Our pump pistons are thin ceramic rods, pushed forward by a ram and returned by a spring. We need the piece at the rod's rear end, 4,000 a year. Distances run forward from the ram's face, with the drive retracted.

- Rod: zirconia, 3.2 mm, its rear end at 4 mm. It must not work loose.
- Ram: a flat 14 mm nose that only pushes: 1,062 N in work, an estimated 1.83 kN in a stall.
- Spring: 17.4 mm outside, 13.8 mm inside, its rear coil at 4 mm. It pushes back with 48 to 97 N.
- Housing: 18 mm bore, with a 15.5 mm opening in a lip at 0.5 to 1.5 mm. The lip must keep the piston in when the head is off the drive.
- A fixed ring closes the bore at 35 mm. The stroke is 12 mm.
- The place is dry, at 4 to 55 °C.

Zirconia cannot be threaded cheaply, so the rod is pressed into a steel holder. The hole is reamed to 3.175 mm over 10 mm, and the press fit has to carry the spring's pull of at most 97 N. Below the reamed length the hole narrows to 3 mm. That step is too narrow to stop the rod if thrust drives it deeper: the ram's 1,062 N less the spring's 97 N leaves 965 N, which on its 0.97 mm² makes about 990 MPa, and 303 yields at some 240 MPa. So the press fit has to carry the thrust too. The steel yields round the rod and grips it with some 240 × ln(7 / 3.2) = 188 MPa on 100 mm². At a friction of 0.1 that holds about 1.9 kN, twice the thrust in work but little more than the 1.73 kN of a stall. If the rod slips then, the floor of the hole stops it, 0.6 mm further back.

The ram touches a 5 mm tip, which keeps the push close to the axis. In a stall the tip bears 1,830 / 19.6 = 93 MPa, which 303 takes without hardening.

A flange 17.6 mm across and 2 mm thick carries the spring. It has 0.2 mm of room all round in the housing and overlaps the lip by about 1 mm, so the piston stays in. A 13.4 mm step in front of it centres the coil. The 7 mm shank ends at 14 mm, or 26 mm at full stroke, well short of the ring.

Every surface is round about one axis, so the part is turned.

The part in FreeCAD (millimetres):

```python
"""Piston holder."""

import FreeCAD as App
import Part
from FreeCAD import Vector

PISTON_D = 3.2
SPRING_Z = (4, 35)
Z = Vector(0, 0, 1)


def turned(profile):
    """Revolves a list of (diameter, z) about z."""
    points = [Vector(0, 0, profile[0][1])]
    points += [Vector(d / 2, 0, z) for d, z in profile]
    points += [Vector(0, 0, profile[-1][1]), points[0]]
    section = Part.Face(Part.makePolygon(points))
    return section.revolve(Vector(0, 0, 0), Z, 360)


def drill(piece, bores):
    for mouth, way, steps in bores:
        for d, depth in steps:
            piece = piece.cut(Part.makeCylinder(d / 2, depth, mouth, way))
    return piece


PISTON_HOLDER = [(5, 0), (7, 2), (17.6, 2), (17.6, SPRING_Z[0]), (13.4, SPRING_Z[0]), (13.4, 6), (7, 6), (7, 13.5), (6, 14)]
PISTON_HOLDER_BORES = [(Vector(0, 0, 14), -Z, [(3, 10.6), (PISTON_D - 0.025, 10)])]  # mouth, way, steps: (diameter, depth)

piece = turned(PISTON_HOLDER)
piece = drill(piece, PISTON_HOLDER_BORES)

result = piece
Part.show(result)
```
